A metal ankle joint on a leg brace sits close to the wearer's ankle bone, and its inner face needs padding.

- Face to cover: flat and 58 wide down to 9 above the pin's axis, then tapering to 12 wide at its end, 13 below the axis. Corners rounded at 3 and 12.
- A spring barrel crosses the face 32 above the axis and stands 0.2 proud; leave it bare.
- A pin head, 13 across, lies flush in the face and must stay reachable for service.
- The face is 40 from the middle of the foot; keep at least 35 free.
- Contact: light, repeated rubbing through a sock; sweat, and cleaning between patients.
- Quantity: 80 a year.

Of the 40 mm beside the foot, 35 must stay free, so the pad may be 5 mm thick at most. I take 3 mm closed-cell EVA foam, which soaks up no sweat. That is enough for light rubbing and keeps the ankle bone off the metal edges. What holds the pad needs room too: ordinary hook-and-loop closes to about 2.5 mm and would leave only 34.5. So the foam is bought with loop cloth on its back, 3 mm in all, and the hook tape on the face is a moulded one of 1.5 mm at most with its adhesive. Together they take 4.5 mm and leave 35.5.

The pad follows the face's own outline, taper and corners included, so no bare edge is left round the ankle. It ends 24 mm above the pin's axis, below the strip where the barrel stands proud, and therefore lies flat. The two upper corners are rounded at 4 mm so that they do not lift.

There is no hole over the pin: the head is flush, and unbroken foam is kinder to the skin. Hook-and-loop holds the pad, so it comes off for cleaning and to reach the pin; the hook tape is laid clear of the pin's head. It is laser-cut from sheet, with no die to pay for.

The model, in CadQuery:

```python
"""Ankle pad. The origin is on the pin's axis; X points down, and Z from the wearer to the joint's face."""

import cadquery as cq

BLOCK_W = 58
BLOCK_END = 13
BLOCK_TIP_W = 12
ANKLE_PAD_T, ANKLE_PAD_TOP = 3, -24
CLEVIS_FLOOR = 14


def both_flanks(half):
    """The corners of an outline that is symmetric about X."""
    return half + [(x, -y) for x, y in half[::-1]]


pad = (
    cq.Workplane("XY")
    .polyline(both_flanks([(ANKLE_PAD_TOP, BLOCK_W / 2), (5 - CLEVIS_FLOOR, BLOCK_W / 2), (BLOCK_END, BLOCK_TIP_W / 2)]))
    .close()
    .extrude(ANKLE_PAD_T)
    .edges("|Z and (not(<X or >X))").fillet(3)
    .edges("|Z and <X").fillet(4)
    .edges("|Z and >X").fillet(12)
)

result = pad
```
